- Output of a powered hip or knee: passes 110 N m from a reducer to the next limb's block. 40 a year.
- Datum: joint axis; z outward from mid-thigh, y toward the block, in mm.
- Thigh plates: faces at z ±19, edge radius 57. Fingers can reach that edge.
- Reducer ring: diameter 110, z −14 to 3, twelve M4 on 102. A fixed 88 neck passes outward through this part.
- Fixed stop horns: z 13.5 to 19, out to radius 54, faces to radius 53. Estimated runaway blow 285 N m.
- Lid: 115 collar to z −9, 138 brim beyond z −15.2.
- Encoder scale 134 × 118 × 1.5, read from z 15.4.
- Block: 12 mm pin at y 150, cheeks 30.6 apart, the flanges of the pin's bushes 30.2 apart, notch 30 wide from y 128. Two buffers, diameter 36, 50 long free, 850 N/mm, stand on y 128 at ±38, preloaded 1.7 kN on 10 mm pins.

One piece must hold gear seat, stop, buffers and pin in line, so I mill it from 7075. Outline, gear seat and pin bore are cut in one set-up.

The body is 140 mm across and 30 mm wide, which fits the 38 mm between the plates and the 30.2 mm between the bushes' flanges, with 0.1 mm a side. The reducer sits in a 110 mm bore against a 9 mm ledge, which also holds the twelve M4 threads.

The buffers need 2 mm of squeeze for 1.7 kN, so the shoulders stand at y 80. They are solid: a pocket there would pass under the plates' edges and could shear a finger.

The tongue is 28 mm wide, with 1 mm of play a side in the notch. Its pocket leaves 4 mm walls and a 3 mm web.

The stop is a 12 mm lug in a recess. It bears on about 6 × 5 mm at 50 mm radius: 73 MPa at 110 N m and 190 in the runaway. A groove behind the encoder's seat saves weight.

The model, in CadQuery:

```python
"""Drum. The shoulders are solid, since they pass under the plates' edges."""

from math import sqrt
import cadquery as cq

DRUM_R, DRUM_W = 70, 30
SHOULDER_X, SHOULDER_Y = 56, 80
TONGUE_W = 28
ROCKER_Y = 150
PIN_D = 12
PRESS = 0.02  # holes for pressed dowels are reamed this much under size
RED_X = 38
RED_BORE = 10
RED_PIN_SEAT = 8
GEAR_D = 110
GEAR_Z = (-14, 3, 8.4)  # its brim, the face of its outer ring and of its circular spline
GEAR_OUTER_PCD = 102
GEAR_SCREWS = 12
LEDGE_D, LEDGE_Z, RECESS_D = 92, 12, 114
HOLLOW_R, HOLLOW_Z = (58, 67.5), 10  # lightening groove under the lid
TRACK_R, TRACK_T = (59, 67), 1.5  # encoder ring
STOP_W = 12
STOP_Y = (46.5, 53)
STOP_Z = (13.5, 18.5)
COLLAR_Z = -9
LID_GAP = 0.2
CORNER = 4.5  # milled inside corners


def oblong(x0, x1, y0, y1, z0, z1, radius):
    """A block with rounded upright edges."""
    return (
        cq.Workplane("XY", origin=((x0 + x1) / 2, (y0 + y1) / 2, z0))
        .rect(x1 - x0, y1 - y0)
        .extrude(z1 - z0)
        .edges("|Z")
        .fillet(radius)
    )


def ring(r0, r1, z0, z1):
    return cq.Workplane("XY", origin=(0, 0, z0)).circle(r1).circle(r0).extrude(z1 - z0)


half, tongue = DRUM_W / 2, TONGUE_W / 2
shoulder_foot = sqrt(DRUM_R**2 - SHOULDER_X**2)  # where the shoulders leave the round

body = (
    cq.Workplane("XY")
    .moveTo(-SHOULDER_X, shoulder_foot)
    .threePointArc((0, -DRUM_R), (SHOULDER_X, shoulder_foot))
    .lineTo(SHOULDER_X, SHOULDER_Y)
    .lineTo(tongue, SHOULDER_Y)
    .lineTo(tongue, ROCKER_Y)
    .threePointArc((0, ROCKER_Y + tongue), (-tongue, ROCKER_Y))
    .lineTo(-tongue, SHOULDER_Y)
    .lineTo(-SHOULDER_X, SHOULDER_Y)
    .close()
    .extrude(half, both=True)
    .edges("|Z")
    .filter(
        lambda e: e.Center().y < SHOULDER_Y - 1
        or (abs(e.Center().x) < tongue + 1 and e.Center().y < SHOULDER_Y + 1)
    )
    .fillet(CORNER + 1)
)

# stepped bore: lid, chamfered gear seat, ledge
gear_r = (GEAR_D + 0.02) / 2  # H7 on the gear unit's outer ring
lid_z = COLLAR_Z + LID_GAP
bore = (
    cq.Workplane("XZ")
    .polyline([
        (0, -half),
        (HOLLOW_R[1], -half),
        (HOLLOW_R[1], lid_z),
        (gear_r + 0.5, lid_z),
        (gear_r, lid_z + 0.5),
        (gear_r, GEAR_Z[1]),
        (LEDGE_D / 2, GEAR_Z[1]),
        (LEDGE_D / 2, half),
        (0, half),
    ])
    .close()
    .revolve(360, (0, 0), (0, 1))
)

# recess around the stop lug
lug = oblong(-STOP_W / 2, STOP_W / 2, STOP_Y[0], RECESS_D / 2 + 1, LEDGE_Z, STOP_Z[1], 0.5)
recess = (
    cq.Workplane("XY", origin=(0, 0, LEDGE_Z))
    .circle(RECESS_D / 2)
    .extrude(STOP_Z[1] - LEDGE_Z)
    .cut(lug)
    .edges("|Z")
    .edges(">Y")
    .fillet(3.2)
)

tongue_pocket = oblong(4 - tongue, tongue - 4, DRUM_R + 4, ROCKER_Y - 12, 3 - half, half, CORNER)

gear_screws = (
    cq.Workplane("XY", origin=(0, 0, GEAR_Z[1]))
    .polarArray(GEAR_OUTER_PCD / 2, 180 / GEAR_SCREWS, 360, GEAR_SCREWS)
    .circle(4 / 2)
    .extrude(LEDGE_Z - GEAR_Z[1])
)

rocker_pin = (
    cq.Workplane("XY", origin=(0, ROCKER_Y, 0))
    .circle((PIN_D - PRESS) / 2)
    .extrude(half, both=True)
)

red_pins = (
    cq.Workplane("XZ", origin=(0, SHOULDER_Y, 0))
    .pushPoints([(RED_X, 0), (-RED_X, 0)])
    .circle((RED_BORE - PRESS) / 2)
    .extrude(RED_PIN_SEAT + 1)
)

result = (
    body.cut(bore)
    .cut(recess)
    .union(lug)
    .cut(ring(*HOLLOW_R, -half, HOLLOW_Z))
    .cut(ring(*TRACK_R, half - TRACK_T, half))
    .cut(tongue_pocket)
    .cut(gear_screws)
    .cut(rocker_pin)
    .cut(red_pins)
)
```
